- Job: second reduction of a servo, 4:1, turning round a fixed post that stands inside it.
- Origin: own axis, underside z = 0.
- Driving pinion: 15 teeth, module 0.4, 20 degrees, shift +0.5, 15 mm away, full teeth from z = -0.2 to 2.4.
- Above that pinion, on the same axis, another gear 11.4 across begins at z = 2.6, and a wheel 23.8 across at z = 7.
- Fixed post: 10 across, top at z = 4.3. A wheel turns below z = -0.2.
- It must drive a hard 17-tooth pinion on its own axis: module 0.4, shift +0.3, turned down to 7.1 across from z = 4.5 to 6.1, full size above, fitted from above.
- 1.6 N m at stall, 800 rpm, greased.
- 1,500 a year.

The teeth are needed low down and the hub high up, with a post between them. That makes a bell: a toothed rim, a drum and a roof.

The rim has 60 teeth with a shift of -0.5, 24.4 across and 1.7 high, so it ends below the gear that starts at 2.6. The drum above is 16.4 across, which leaves 1.1 to that gear. Its 14 mm bore clears the post by 2 all round and leaves a 1.2 wall. The roof runs from 4.6 to 6.1: 0.3 over the post and 0.9 under the big wheel.

The roof is broached with 17 serrations that reach 0.4 into the pinion's stubs and press by 0.02 on the tips, with a chamfer on top.

I turn it from 16MnCr5, broach and hob it, and case-harden only the rim. The roof stays soft, so it keeps its size and yields a little when the hard pinion is pressed in.

The part in build123d (millimetres):

```python
"""Bell gear."""

import math
from build123d import *

BREAK, LEAD_IN = 0.2, 0.3
BELL_RIM = (0.4, 60, -0.5)
PINION_2 = (0.4, 17, 0.3)
PRESSURE_ANGLE, BACKLASH = 20, 0.02  # backlash of each gear
PRESS = 0.02
RIM_T = 1.7
DRUM_D = 16.4
DRUM_H = 6.1
DRUM_BORE, DRUM_ROOF = 14, 1.5
STUB_2_D = 7.1
STUB_GRIP = 0.4  # a wheel's serration reaches so far into the stub teeth
UP = (Align.CENTER, Align.CENTER, Align.MIN)


def tip_d(gear):
    module, teeth, shift = gear
    return module * (teeth + 2 + 2 * shift)


def root_d(gear):
    module, teeth, shift = gear
    return module * (teeth - 2.5 + 2 * shift)


def polar(r, degrees):
    return r * math.cos(math.radians(degrees)), r * math.sin(math.radians(degrees))


def half_tooth(gear, r, thinner=BACKLASH):
    """Half the angle that an involute tooth takes up at radius r."""
    module, teeth, shift = gear
    a, pitch_d = math.radians(PRESSURE_ANGLE), module * teeth
    thick = module * (math.pi / 2 + 2 * shift * math.tan(a)) - thinner
    b = math.acos(min(1, pitch_d / 2 * math.cos(a) / r))
    return math.degrees(thick / pitch_d + (math.tan(a) - a) - (math.tan(b) - b))


def toothed(gear, inner_d=None, outer_d=None, thinner=BACKLASH):
    """A gear's outline between two diameters, with a tooth on +x."""
    low, high = (inner_d or root_d(gear)) / 2, (outer_d or tip_d(gear)) / 2
    flank = [(r, half_tooth(gear, r, thinner)) for r in (low, (low + high) / 2, high)]
    step = 360 / gear[1]
    with BuildSketch() as outline:
        with BuildLine():
            for k in range(gear[1]):
                rising = [polar(r, k * step - a) for r, a in flank]
                falling = [polar(r, k * step + a) for r, a in reversed(flank)]
                ThreePointArc(*rising)
                ThreePointArc(rising[-1], polar(high, k * step), falling[0])
                ThreePointArc(*falling)
                ThreePointArc(falling[-1], polar(low, (k + 0.5) * step), polar(low, (k + 1) * step - flank[0][1]))
        make_face()
    return outline.sketch


def serration(pinion, stub_d):
    """The broached hole of a wheel: it keys into the pinion's stub teeth and presses on their tips only."""
    return toothed(pinion, stub_d - 2 * STUB_GRIP, stub_d - PRESS)


def half_section(*corners):
    """Half the section of a round piece, from (diameter, z) corners."""
    with BuildSketch(Plane.XZ) as section:
        Polygon(*[(d / 2, z) for d, z in corners], align=None)
    return section.sketch


def lead_in(d, z, way, size=LEAD_IN):
    """The chamfer at the mouth of a bore that runs from z; way is 1 upward and -1 downward."""
    return revolve(half_section((0, z), (d + 2 * size, z), (d, z + way * size), (0, z + way * size)), Axis.Z, mode=Mode.PRIVATE)


def gear_blank(*corners, gear):
    """A turned blank from (diameter, z) corners, with its teeth cut."""
    with BuildPart() as blank:
        revolve(half_section(*corners), Axis.Z)
        extrude(toothed(gear), amount=max(z for _, z in corners), mode=Mode.INTERSECT)
    return blank.part


def rim(d, low, high, edge=BREAK):
    """Corners of a round rim from low to high, chamfered at both ends."""
    return [(d - 2 * edge, low), (d, low + edge), (d, high - edge), (d - 2 * edge, high)]


with BuildPart() as bell:
    add(gear_blank((0, 0), *rim(tip_d(BELL_RIM), 0, RIM_T), (DRUM_D, RIM_T), (DRUM_D, DRUM_H - BREAK), (DRUM_D - 2 * BREAK, DRUM_H), (0, DRUM_H), gear=BELL_RIM))
    Cylinder(DRUM_BORE / 2, DRUM_H - DRUM_ROOF, align=UP, mode=Mode.SUBTRACT)
    extrude(serration(PINION_2, STUB_2_D), amount=DRUM_H, mode=Mode.SUBTRACT)
    add(lead_in(STUB_2_D - 2 * STUB_GRIP, DRUM_H, -1), mode=Mode.SUBTRACT)

result = bell.part
```
